We need the fixed half of the waist's zero mark on a welding robot. A fitter puts a hand probe on the turning column, and its sprung pin, made to slide in a 4 mm bore, drops straight down into a hole in your part.

Take the flat top of the connector box as datum. Your part stands there, above a cast boss on the inside that is 30 mm across and gives 18 mm of aluminium below the top. The underside of the column is 85 mm up. A stop dog sweeps over the spot with its lower end at 64 mm, so stay below that. The zero is stored after fitting: the part need not be placed exactly, but it must never move afterwards. There is no load but the probe and an occasional knock. Expect spatter and dust. 400 a year.

The hole should be as near the probe as the dog allows, so the pin stands 61 mm high and leaves 3 mm under it.

It is a plain round piece, turned from free-cutting steel bar and painted. The body is 30 mm across, so that its shoulder bears over the whole boss, and tapers to 28 mm at the top. An M12 stud, 14 mm long, uses the 18 mm of metal below. A relief behind the thread lets the shoulder sit flat on the box, and threadlocker keeps it there.

The probe's hole lies on the thread's axis, so it does not matter at what angle the pin comes tight. A 4 mm hexagon socket, 4 mm deep, shares the same centre, and the 4 mm hole goes on for another 4 mm below it. That saves flats on the outside and a second set-up across the bar.

The model, in CadQuery:

```python
"""Notch pin."""

import math
import cadquery as cq

LEAD_IN = 0.5
C = LEAD_IN
NOTCH_PIN = [
    (0, -14),
    (5, -14),
    (6, -13),
    (6, -3.5),
    (4.7, -3.5),
    (4.7, 0),
    (15 - C, 0),
    (15, C),
    (15, 14),
    (14 + 1 / 47, 60),
    (13, 61),
    (0, 61),
]
NOTCH_D = 4
NOTCH_DEEP = 4
SOCKET_KEY = 4

top = NOTCH_PIN[-1][1]

piece = cq.Workplane("XZ").polyline(NOTCH_PIN).close().revolve(360, (0, 0, 0), (0, 1, 0))

notch = (
    cq.Workplane("XY")
    .workplane(offset=top - SOCKET_KEY - NOTCH_DEEP)
    .circle(NOTCH_D / 2)
    .extrude(SOCKET_KEY + NOTCH_DEEP)
)
socket = (
    cq.Workplane("XY")
    .workplane(offset=top - SOCKET_KEY)
    .polygon(6, SOCKET_KEY / math.cos(math.pi / 6))
    .extrude(SOCKET_KEY)
)

result = piece.cut(notch).cut(socket)
```
